Housing for a 400 W underwater thruster, 40 a year. It is full of oil, kept 0.3 bar above the surrounding fresh water at any depth. The motor loses about 70 W, which must reach the water.

All z run from the housing's open mouth toward the propeller, which starts at z 104.

- Cap: enters the 48 mm motor bore; O-ring at z 11, three radial M4 screws at z 4.5.
- Stator: 48 mm across, bonded, z 22 to 62; windings stand out 4 mm at both ends.
- Rear bearing: 10×22×6, z 70 to 76, takes the 100 N thrust both ways.
- Shaft seal: 10×22×16, ends at z 102.
- Mounting clamp: 56 mm bore, z 9 to 29; it mustn't slide aft.
- Nozzle: sits on a face at z 86, four M4 on a 43 mm circle, and passes over anything up to 30 mm.

Air caught between bearing and seal must be let out.

Oil balances the depth, so the wall needs to carry heat and threads rather than pressure. I turn the housing from 6061 and hard-anodise it: aluminium leads the 70 W from the bonded stator to the water.

The outside is 56 mm under the clamp and 59 mm behind it, a step that stops the clamp. Inside, the stator's 48 mm bore ends in a 1.5 mm shoulder. The bearing sits against a web at z 76, and a circlip groove on its other side locks it, so thrust is held both ways. The seal has its own 22 mm seat in a tail 30 mm across, with a 4 mm wall.

At the mouth the bore is 0.4 mm wider on each side, as far as z 7. The cap's O-ring thus passes the three screw holes without being cut.

A countersunk M4 port at z 80 enters the room between bearing and seal. With the port turned up, trapped air leaves there.

The model, in build123d:

```python
"""Thruster housing."""

import math
from typing import NamedTuple
from build123d import *

DOWN = (0, 0, -1)
PITCH = {2: 0.4, 2.5: 0.45, 3: 0.5, 4: 0.7, 5: 0.8, 6: 1, 8: 1.25}
CLEARANCE = {2: 2.4, 2.5: 2.9, 3: 3.4, 4: 4.5, 5: 5.5, 6: 6.6, 8: 9}
TIGHT = 0.01
RELIEF = 0.4  # a bore is this much wider, a side, where an O-ring passes screw holes
WALL_T = 20
POD_D, POD_BODY_D, POD_SHOULDER, POD_TAIL_D, POD_L = 56, 59, 86, 30, 102
STATOR_D = 48
STATOR_Z = 22
STACK_L = 40
POD_BEARING, POD_BEARING_ZS = (10, 22, 6), (10, 70)  # 6900
CLIP_GROOVE_W = 1.1
POD_CLIP = (18.6, 23)
POD_SEAL_L = 16
BLEED_Z = 80
BLEED_SCREW = ("ISO10642", 4, 10)
NOZZLE_PCD = 43
CLAMP_T = WALL_T
CLAMP_Z = 9


class Bore(NamedTuple):
    """A hole from "at" along "along". A tapped one has the size d over its thread and the tap drill's size below."""

    at: tuple
    along: tuple
    d: float
    depth: float
    thread: float = 0
    pitch: float = 0
    sink: float = 0
    seat: tuple = (0, 0)
    through: bool = True
    reamed: bool = False

    @property
    def core(self):
        return round(self.d - self.pitch + 0.001, 2 if self.d < 3 else 1) if self.thread else self.d


def clear(at, along, m, depth, sunk=False, seat=(0, 0)):
    """A clearance hole for a metric screw; countersunk to ISO 10642, or counterbored."""
    return Bore(at, along, CLEARANCE[m], depth, sink=2.24 * m * sunk, seat=seat)


def tapped(at, along, size, length, through=0, seat=(0, 0)):
    """A tapped hole: blind and drilled three pitches deeper, or drilled through that depth."""
    d, pitch = size if isinstance(size, tuple) else (size, PITCH[size])
    return Bore(at, along, d, through or round(length + 3 * pitch, 1), length, pitch, seat=seat, through=bool(through))


def polar(r, angle, z=0):
    return r * math.cos(math.radians(angle)), r * math.sin(math.radians(angle)), z


def outline(corners, plane=Plane.XY):
    """A polygon; a corner with a third number is rounded to that radius."""
    with BuildSketch(plane) as sketch:
        with BuildLine():
            Polyline(*[c[:2] for c in corners], close=True)
        make_face()
        for x, y, r in (c for c in corners if len(c) > 2):
            fillet(sketch.vertices().sort_by_distance((x, y, 0))[0], r)
    return sketch.sketch


def section(corners):
    """The half section (radius, z) of a round piece."""
    return outline(corners, Plane.XZ)


def drill(bores):
    """Cuts the holes out of the piece that is being built."""
    tools = []
    for b in bores:
        wall = [(b.core / 2, b.depth), (0, b.depth + (0 if b.through else 0.3 * b.core))]
        if 0 < b.thread < b.depth:
            wall = [(b.d / 2, b.thread), (b.core / 2, b.thread), *wall]
        elif b.thread:
            wall[0] = (b.d / 2, b.depth)
        if b.seat[0]:
            mouth = [(b.seat[0] / 2, 0), (b.seat[0] / 2, b.seat[1]), (b.d / 2, b.seat[1])]
        else:
            mouth = [(b.sink / 2, 0), (b.d / 2, (b.sink - b.d) / 2)] if b.sink else [(b.d / 2, 0)]
        face = Face(Wire.make_polygon([(r, 0, z) for r, z in [(0, 0), *mouth, *wall]]))
        tools.append(Solid.revolve(face, 360, Axis.Z).moved(Location(Plane(b.at, z_dir=b.along))))
    add(tools, mode=Mode.SUBTRACT)


POD_R, POD_SEAT_R, STATOR_R = POD_D / 2, (POD_BEARING[1] + TIGHT) / 2, STATOR_D / 2
POD_SEAT_END, POD_SEAT_Z, POD_CLIP_Z, POD_RELIEF_L = POD_BEARING_ZS[1] + POD_BEARING[2], POD_BEARING_ZS[1] - 3, POD_BEARING_ZS[1] - CLIP_GROOVE_W, 7
POD_SECTION = [(STATOR_R + RELIEF + 0.5, 0), (POD_R - 0.5, 0), (POD_R, 0.5), (POD_R, CLAMP_Z + CLAMP_T), (POD_BODY_D / 2, CLAMP_Z + CLAMP_T),
               (POD_BODY_D / 2, POD_SHOULDER - 0.5), (POD_BODY_D / 2 - 0.5, POD_SHOULDER), (POD_TAIL_D / 2, POD_SHOULDER),
               (POD_TAIL_D / 2, POD_L - 1), (POD_TAIL_D / 2 - 1, POD_L), (POD_SEAT_R + 0.4, POD_L), (POD_SEAT_R, POD_L - 1), (POD_SEAT_R, POD_L - POD_SEAL_L), (9, POD_L - POD_SEAL_L),
               (9, POD_SEAT_END), (POD_SEAT_R, POD_SEAT_END), (POD_SEAT_R, POD_BEARING_ZS[1]), (POD_CLIP[1] / 2, POD_BEARING_ZS[1]), (POD_CLIP[1] / 2, POD_CLIP_Z), (POD_SEAT_R, POD_CLIP_Z),
               (POD_SEAT_R, POD_SEAT_Z + 0.4), (POD_SEAT_R + 0.4, POD_SEAT_Z), (STATOR_R - 1.5, POD_SEAT_Z),
               (STATOR_R - 1.5, STATOR_Z + STACK_L), (STATOR_R, STATOR_Z + STACK_L), (STATOR_R, POD_RELIEF_L + 1.5), (STATOR_R + RELIEF, POD_RELIEF_L), (STATOR_R + RELIEF, 1.5)]
POD_CAP_SCREWS = [clear(polar(POD_R, a, 4.5), polar(-1, a), 4, POD_R - STATOR_R + 0.3) for a in (0, 120, 240)]
POD_NOZZLE_SCREWS = [tapped(polar(NOZZLE_PCD / 2, a, POD_SHOULDER), DOWN, 4, 9) for a in (45, 135, 225, 315)]
POD_BLEED_PORT = tapped((POD_BODY_D / 2, 0, BLEED_Z), (-1, 0, 0), BLEED_SCREW[1], BLEED_SCREW[2] + 2, POD_BODY_D / 2 - 8)._replace(sink=2.24 * BLEED_SCREW[1])  # into the room between the rear bearing and the seal
POD_HOLES = [*POD_CAP_SCREWS, *POD_NOZZLE_SCREWS, POD_BLEED_PORT]
corners = POD_SECTION
bores = POD_HOLES

with BuildPart() as part:
    revolve(section(corners), Axis.Z)
    if bores:
        drill(bores)

result = part.part
```
